At the front of each rubber track, a pair of free wheels turns the belt round; a chassis has four, and 240 are made a year. From the track's middle plane, guide lugs fill the space out to 44 mm and the belt ends at 75 mm, and the belt is laid out for a wheel of 170 mm diameter. Each wheel runs on a fixed 17 mm axle with two bearings of 17 × 35 × 10 mm, which stand between 48 and 79 mm from that plane, and a cap 54 mm across closes the hub with a 3 mm spigot; in full reverse the belt loads each wheel with up to 3.2 kN, in grit and water.

The rim gets all the width that the belt offers: 28 mm, from 46 to 74 mm, which leaves 2 mm to the lugs.

Turning from 6061-T6 bar suits 240 a year, and rim, hub and bearing seat come out true to one another. I dish both sides down to a 6 mm web and a 6.5 mm rim.

The hub is 54 mm across and 36 mm long, longer than the rim, because the bearings need 31 mm plus a lip and the cap's spigot. The lip, 2 mm thick with a 28 mm hole, stops the first outer ring and stays clear of the inner one. The 34.98 mm seat grips the rings, as the load travels round them. Six M4 threads on a 44 mm circle take the cap.

Six 26 mm holes in the web save about 50 g. Between them 177 mm of web remain, or 1,060 mm², ample for 3.2 kN.

The part in CadQuery (millimetres):

```python
"""Idler. z = 0 is its inner face, 46 mm from the track's middle plane, and z points away from that plane."""

import math
import cadquery as cq

IDLER_D = 170
WHEEL_W, RIM_T, WEB_FROM, WEB_TO, DISH_R = 28, 6.5, 8, 14, 2
HUB_D, HUB_L, LIP_D, LIP_T = 54, 36, 28, 2
IDLER_HOLES, IDLER_HOLE_D, IDLER_HOLE_R = 6, 26, 53
CAP_PCD = 44
CAP_TAP = 10
CAP_DRILL = 13
WHEEL_SEAT_D = 34.98  # N7


def turned(*points):
    """Turned piece from its half section (radius, z)."""
    return cq.Workplane("XZ").polyline(points).close().revolve(360, (0, 0, 0), (0, 1, 0))


def tapped(tap, core, thread, depth):
    """A blind tapped hole with its drill point as a solid, below z = 0."""
    point = depth + core / 2 / math.tan(math.radians(70))
    return turned((0, 0), (tap / 2, 0), (tap / 2, -thread), (core / 2, -thread), (core / 2, -depth), (0, -point))


r, hub, seat = IDLER_D / 2, HUB_D / 2, WHEEL_SEAT_D / 2
disc = turned((LIP_D / 2, 0), (r - 1, 0), (r, 1), (r, WHEEL_W - 1), (r - 1, WHEEL_W), (hub, WHEEL_W), (hub, HUB_L),
              (seat + 0.5, HUB_L), (seat, HUB_L - 0.5), (seat, LIP_T), (LIP_D / 2, LIP_T))

# the dish on each side of the web
for floor, depth, end in ((WEB_TO, HUB_L, "<Z"), (WEB_FROM, -HUB_L, ">Z")):
    dish = (
        cq.Workplane("XY", origin=(0, 0, floor))
        .circle(r - RIM_T)
        .circle(hub)
        .extrude(depth)
        .faces(end)
        .edges()
        .fillet(DISH_R)
    )
    disc = disc.cut(dish)

cap_hole = tapped(4, 3.3, CAP_TAP, CAP_DRILL).val()
disc = disc.cut(
    cq.Workplane("XY", origin=(0, 0, HUB_L))
    .polarArray(CAP_PCD / 2, 30, 360, 6)
    .eachpoint(lambda loc: cap_hole.moved(loc), True)
)

disc = disc.cut(
    cq.Workplane("XY")
    .polarArray(IDLER_HOLE_R, 0, 360, IDLER_HOLES)
    .circle(IDLER_HOLE_D / 2)
    .extrude(WHEEL_W)
)

result = disc
```
